Near each end of a crane girder, two photoelectric switches must watch for the trolley. The first slows it to a creep, the second stops it. The trolley arrives at 0.417 m/s and brakes at 0.4 m/s².

Design the piece that holds both switches. It attaches to the vertical edge of the girder's top flange, which is 16 mm thick; take its upper corner as datum. The target is a round boss, 105 mm across, which passes with its lowest point 166 mm above the datum and reaches 37 mm out from the edge. Each switch looks straight up through a threaded snout, M18 × 1 and 52 mm long, and has a body 60 × 34 × 34 mm below it. Its range is 200 mm. We build 40 a year, for a damp hall.

Braking takes 0.417² / (2 × 0.4) = 0.217 m, so the switches must stand further apart than that. I set them at 260 mm.

A square tube, 50 × 50 × 4 mm, puts their axes 25 mm out from the flange, well inside the boss's 37 mm reach. Each hole is tapped M18 × 1 through both walls in one pass. The two threads, nearly 50 mm apart, keep the snout upright without a separate bracket, and its tip stands 2 mm proud of the tube.

The tube is 320 mm long, which leaves 30 mm from each hole's centre to the end. It carries only the switches, so mild steel S235 is ample. It is sawn, tapped, welded along the flange's edge and painted, with the threads masked.

The model, in FreeCAD:

```python
"""Switch rail. The origin is the tube's middle, level with the datum and 25 mm out from the flange's edge; x runs along the girder, z up."""

import FreeCAD as App
import Part
from FreeCAD import Vector

SWITCH_RAIL = (50, 4, 320)
SWITCH_PITCH = 260
SWITCH_D = 18


def rounded_bar(w, h, radius, length):
    """Solid bar along x, centred on the origin, with its long edges rounded."""
    bar = Part.makeBox(length, w, h, Vector(-length / 2, -w / 2, -h / 2))
    long_edges = [e for e in bar.Edges if e.BoundBox.XLength > length / 2]
    return bar.makeFillet(radius, long_edges)


def box_tube(w, h, wall, length):
    """Rectangular tube along x, w wide in y; length on its centre line."""
    outer = rounded_bar(w, h, 2 * wall, length)
    inner = rounded_bar(w - 2 * wall, h - 2 * wall, wall, length)
    return outer.cut(inner)


size, wall, length = SWITCH_RAIL
part = box_tube(size, size, wall, length)
for x in (-SWITCH_PITCH / 2, SWITCH_PITCH / 2):
    part = part.cut(Part.makeCylinder(SWITCH_D / 2, 2 * size, Vector(x, 0, -size)))

result = part
Part.show(result)
```
